This is the small driving gear on a toy car's motor, 20,000 a year. Distances run along the shaft from the motor's front face.

The shaft is 2 mm across and ends at 9.5 mm. A support covers the first 2.5 mm, and a frame stands at 11.75 mm. The driven gear has 56 teeth, module 0.5, pressure angle 20°. Its tip radius is 14.6 mm and its root radius 13.3 mm. It is 2.5 mm wide, centred at 7 mm, and floats 0.35 mm each way.

The ratio must be 3.5:1. Centres are nominally 18.25 mm apart, but they wander by about 0.22 mm either way because the structure is wood.

The motor runs at 9,000 rpm and stalls at 2 mN m. There is no lubrication. A child presses the part on against a table top, with no more than 80 N.

A ratio of 3.5 to a 56-tooth gear asks for 16 teeth. The tooth load is only 2 mN m / 4 mm = 0.5 N, so moulded acetal is strong enough, and it runs dry.

Unshifted teeth would want 18 mm centres. I shift the profile by 0.3 module, which moves the teeth outward to suit 18.25 mm and thickens their roots. The tip radius becomes 4.65 mm. With the gear's 13.3 mm root that makes about 17.9 mm, so the teeth still clear when the centres close to 18.03 mm.

The pinion is 5 mm wide and ends flush with the shaft, so the table sets its place. It then reaches 0.9 mm past the driven gear on both sides at full float.

The bore is 2.1 mm with three narrow ribs standing in to 1.92 mm. Only these crush, which should keep the push near 50 N. A plain pilot ahead of the ribs lines the part up first.

The part in build123d (millimetres):

```python
"""Pinion. The origin is the middle of its width, 7 mm from the motor's front face; z points back toward the motor."""

import math
from build123d import *

BORE_D, BORE_LEAD = 2.1, 0.3
CRUSH_RIBS, CRUSH_RIB_W, CRUSH_D = 3, 0.3, 1.92  # count, width, and the bore between their crests
CRUSH_L, CRUSH_RAMP = 3, 0.4  # length of the ribs, which lie behind a pilot, and of the ramp onto them
MODULE, PRESSURE_ANGLE = 0.5, 20
PINION_TEETH = 16
TOOTH_DEPTH = 2.7
PINION_SHIFT = 0.3
TOOTH_THINNING = 0.07
ROOT_ROUND = 0.15
PINION_W = 5


def polar(radius, degrees):
    return radius * math.cos(math.radians(degrees)), radius * math.sin(math.radians(degrees))


def outline(points, radius=0):
    """A flat figure through the points, its corners rounded."""
    with BuildSketch() as figure:
        with BuildLine():
            Polyline(points, close=True)
        make_face()
        if radius:
            fillet(figure.vertices(), radius)
    return figure.sketch


def ribbed_bore():
    """The section of a bore for a 2 mm shaft, with its crush ribs."""
    with BuildSketch() as section:
        Circle(BORE_D / 2)
        with PolarLocations(BORE_D / 2, CRUSH_RIBS):
            Rectangle(BORE_D / 2, CRUSH_RIB_W, mode=Mode.SUBTRACT)
        Circle(CRUSH_D / 2)
    return section.sketch


def lead_in(end):
    """The section of the chamfer at a bore's lower mouth, which runs on through the ribs."""
    mouth = BORE_D / 2 + BORE_LEAD
    return outline([(0, end), (mouth, end), (0, end + mouth)])


def press_bore(bottom, top, funnel):
    """A gear's through bore; the shaft enters at the top by a funnel and a pilot, and meets the ribs on a ramp."""
    bore, ribs_top = BORE_D / 2, bottom + BORE_LEAD + CRUSH_L
    with BuildPart() as hole:
        with BuildSketch(Plane.XY.offset(bottom)):
            add(ribbed_bore())
        extrude(amount=top - bottom)
        with BuildSketch(Plane.XZ):
            add(lead_in(bottom))
            add(outline([(0, ribs_top), (CRUSH_D / 2, ribs_top), (bore, ribs_top + CRUSH_RAMP), (bore, top - funnel), (bore + funnel, top), (0, top)]))
        revolve(axis=Axis.Z)
    return hole.part


def spur_teeth(teeth, addendum=1, shift=0):
    """Involute teeth, each flank an arc through three of its points; one tooth points along x."""
    pitch, pressure = MODULE * teeth / 2, math.radians(PRESSURE_ANGLE)
    base, tip = pitch * math.cos(pressure), pitch + MODULE * (addendum + shift)
    root = tip - MODULE * TOOTH_DEPTH
    thickness = MODULE * (math.pi / 2 + 2 * shift * math.tan(pressure)) - TOOTH_THINNING
    low = root + ROOT_ROUND
    foot = max(base, low)

    def involute(r):
        angle = math.acos(base / r)
        return math.tan(angle) - angle

    def half_angle(r):
        return math.degrees(thickness / (2 * pitch) + involute(pitch) - involute(r))

    step, gap = 360 / teeth, 360 / teeth - half_angle(foot)
    with BuildLine() as tooth:
        for way in (-1, 1):
            ThreePointArc(*[polar(r, way * half_angle(r)) for r in (foot, pitch + MODULE * shift, tip)])
            if foot > low:
                Line(*[polar(r, way * half_angle(foot)) for r in (low, foot)])
        ThreePointArc(*[polar(tip, way * half_angle(tip)) for way in (-1, 0, 1)])
        ThreePointArc(polar(low, half_angle(foot)), polar(root, step / 2), polar(low, gap))
    with BuildSketch() as wheel:
        make_face([edge.rotate(Axis.Z, k * step) for k in range(teeth) for edge in tooth.edges()])
    return wheel.sketch


with BuildPart() as pinion:
    extrude(spur_teeth(PINION_TEETH, shift=PINION_SHIFT), PINION_W / 2, both=True)
    add(press_bore(-PINION_W / 2, PINION_W / 2, BORE_LEAD), mode=Mode.SUBTRACT)

result = pinion.part
```
